In an electrolyser stack, current passes from a flat copper collector into a brittle silicon end wafer. This part lies between them and evens out the contact.

- Datum: the wafer's centre. The wafer is 162 mm square, with its corners cut by a 212 mm circle.
- Four water liners of 15.8 mm pass through at (-67, 15), (-67, -50), (67, -15) and (67, 50). Two gas liners of 11.8 mm pass at (-67, 53) and (67, -53).
- Three 4 mm dowels stand at (-71, 69), (71, -69) and (65, 75).
- It carries 150 A under a clamp of 118 kN, rising to about 180 kN hot.
- The wafer must not bend into it.
- Temperature up to 70 °C; it must come off again for service.
- 200 a year.

The faces are flat but never perfect, so I want something that conducts and yields slightly, yet too thin for the wafer to sink into. Dense graphite foil, 0.1 thick, does this. A thick soft pad would let the silicon bend over its own ribs.

The outline follows the wafer exactly, which supports it to the edge. Holes of 16 and 12 clear the liners by 0.1 all round, and 4.2 holes drop over the dowels. About 249 cm² remains. That is 0.6 A/cm² at 150 A, and 4.7 MPa on average under the cold clamp.

At 200 a year I cut the outline and the liner holes with a knife on a flatbed cutter, from sheet held flat, and punch the 4.2 holes with a stock round punch, without a dedicated die. A milling cutter would tear foil this thin. The pad lies loose and is held only by the clamp.

CAD program (build123d, mm):

```python
"""Ported contact pad."""

from build123d import *

PAD_T = 0.1  # graphite foil of 1.8 g/cm3: thin and dense, so that the end wafers don't bend into it
CELL = 162
INGOT_D = 212  # the wafers' corners are what is left of the round crystal
DOWEL_X, DOWEL_Y = 71, 69  # the pair, from the stack's axis
KEY_X, KEY_Y = 65, 75  # the third
DOWEL_HOLE = 4.2  # in wafers, films and pads
PORT_X = -67
WATER_PORT_Y = (15, -50)
GAS_PORT_Y = 53
WATER = dict(
    name="water", bore=8, liner=16, ring=9,
    stud_size="G3/8", stud=16.662, stud_pitch=1.337, stud_l=21, stud_relief=(14.7, 2.5),  # ISO 228; 25 N m with PTFE paste
    core=15.25, thread=21, drill=23.5, spot=(24.3, 1),  # the tapped port, and the spot face that centres its seal
    seal=(17.28, 19.63, 23.8, 2.03, 0.3),  # bonded seal: lip, steel inside, outside, thickness, lip's rise
    collar=(26.8, 5.5), hexagon=(27, 8.5),  # the fitting's, for a spanner
    nose_size="3/4-20", nose=19.05, nose_pitch=1.27, nose_l=12, nose_relief=(17.3, 2.5),  # UNEF, double-ferrule end for 1/2 inch tube
    tube=12.9, tube_depth=12.7, cone=15.2,  # the socket takes ASTM A269 tube at its largest
)
GAS = dict(
    name="gas", bore=4, liner=12, ring=5,
    stud_size="G1/8", stud=9.728, stud_pitch=0.907, stud_l=13, stud_relief=(8.4, 2),  # ISO 228; 6 N m with PTFE paste
    core=8.8, thread=12.5, drill=15.5, spot=(16.4, 1.7),  # the tapped port and its spot face
    seal=(10.37, 12.35, 15.88, 2.03, 0.3),
    collar=None, hexagon=(17, 4),  # held by a second spanner while the tube nut is tightened
    nose_size="7/16-20", nose=11.11, nose_pitch=1.27, nose_l=11, nose_relief=(9.4, 2.5),  # UNF, double-ferrule end for 1/4 inch tube
    tube=6.5, tube_depth=8, cone=8.4,  # the socket takes ASTM A269 tube at its largest
)


def both_halves(points):
    return [*points, *[(-x, -y) for x, y in points]]


WATER_PORTS = both_halves([(PORT_X, y) for y in WATER_PORT_Y])
GAS_PORTS = both_halves([(PORT_X, GAS_PORT_Y)])
PORTS = [(WATER, WATER_PORTS), (GAS, GAS_PORTS)]
DOWELS = [*both_halves([(-DOWEL_X, DOWEL_Y)]), (KEY_X, KEY_Y)]


def liner_holes_sketch():
    with BuildSketch() as holes:
        for port, places in PORTS:
            with Locations(*places):
                Circle(port["liner"] / 2)
    return holes.sketch


def dowel_holes_sketch():
    with BuildSketch() as holes:
        with Locations(*DOWELS):
            Circle(DOWEL_HOLE / 2)
    return holes.sketch


def wafer_sketch():
    with BuildSketch() as wafer:
        Rectangle(CELL, CELL)
        Circle(INGOT_D / 2, mode=Mode.INTERSECT)
        add(dowel_holes_sketch(), mode=Mode.SUBTRACT)
    return wafer.sketch


with BuildPart() as pad:
    extrude(wafer_sketch(), amount=PAD_T)
    extrude(liner_holes_sketch(), amount=PAD_T, mode=Mode.SUBTRACT)

result = pad.part
```
